Plain bearing for the small acetal gears at the sides of a pool robot.

- Datum: the face of a boss on the chassis wall, outboard positive.
- Chassis: a 21 mm bore, 15 deep, that narrows inward by 0.6° a side. The bearing must stay in it without screws.
- Gear shank: 17 mm across at +2, narrowing inward by 0.6° a side, and longer than the bearing.
- The gear's inner face is at +9, its teeth run from there to +17, and it may rub on the bearing's end.
- Load at the teeth: about 50 N at 88 rpm; up to 170 N, nearly at rest, when a brush jams.
- Runs under water with fine sand about; no grease, no service.
- Four in each robot: 80,000 a year.

The load acts at the teeth, outside the chassis, so the question is overhang. A bush that ended at the boss would leave 13 mm to the middle of the teeth. This one carries on outboard as a sleeve to 8.5 mm, half a millimetre short of the gear, and cuts that to 4.5 mm. The gear in turn keeps the bush from creeping out.

HDPE runs well against acetal in water, takes up almost none and doesn't corrode. At 50 N the mean pressure is 50/(17 x 21.5) = 0.14 MPa at 0.08 m/s, but the load acts 4.5 mm beyond the bore's end, and the play lets the shank tilt until it bears at the mouth on one side and at the inner end on the other. In a new bush that load lies on the very edge of the mouth, far above the mean, and a jammed brush may dent it. Once the mouth has bedded in over some 5 mm, the load acts 26 mm from the inner end and the middle of that strip lies at 19 mm, so the strip takes 50 x 26/19 = 68 N: 68/(17 x 5) = 0.8 MPa, and 2.7 MPa at the 170 N of a jammed brush. HDPE yields at some 25 MPa, so a bedded mouth bears both, but this is moderate duty, not light, and the mouth wears first.

The pressed part is 13 mm long and 0.06 over the bore, with a lead-in; a flange, 25 across and 2 thick, stops it on the boss. The bore has the same taper as the shank, so the running play is 0.3 mm along its whole length as moulded, and about 0.25 mm inside the boss, where the press closes the bore. That taper is also the draft the core pin needs in injection moulding.

CAD program (build123d, mm):

```python
"""Gear bush. Pressed into the chassis; its sleeve reaches to the gear, which keeps it in.
z points outboard from the flange's outer face, which lies at +2 from the boss's face and level with the track's inner edge."""

import math
from build123d import *

FINE = 0.6
THIN = 2
PRESS = 0.06
PLAY = 0.3
TRACK_X = 152
WEB_Z = 17  # the wheel's web, from the track's inner edge
END_PLAY = 0.5
COLLAR_X = TRACK_X - THIN  # bearings and bushes seat here
FACE = 8
WEB_GAP = 2  # between the gears and the wheel's web, which may rock 0.8 on its bearing
GEAR_Z = WEB_Z - FACE - WEB_GAP
SHANK_D = 17
BUSH_D = 21
SIDE_X = 139


def lean(length, angle=FINE):
    """What a drafted face gains over that length."""
    return length * math.tan(math.radians(angle))


def turned(outline):
    """An outline in radius, z revolved about z."""
    return Solid.revolve(Face(Wire.make_polygon([(r, 0, z) for r, z in outline])), 360, Axis.Z)


long, r, top = COLLAR_X - SIDE_X + 2, (SHANK_D + PLAY) / 2, GEAR_Z - END_PLAY
with BuildPart() as bush:
    add(turned([(r - lean(long + THIN), -THIN - long), ((BUSH_D + PRESS) / 2 - lean(long) - 0.3, -THIN - long),
                ((BUSH_D + PRESS) / 2 - lean(long - 1), 1 - THIN - long),
                ((BUSH_D + PRESS) / 2, -THIN), (BUSH_D / 2 + THIN, -THIN), (BUSH_D / 2 + THIN, 0),
                (BUSH_D / 2, 0), (BUSH_D / 2 - lean(top), top), (r + lean(top), top)]))

result = bush.part
```
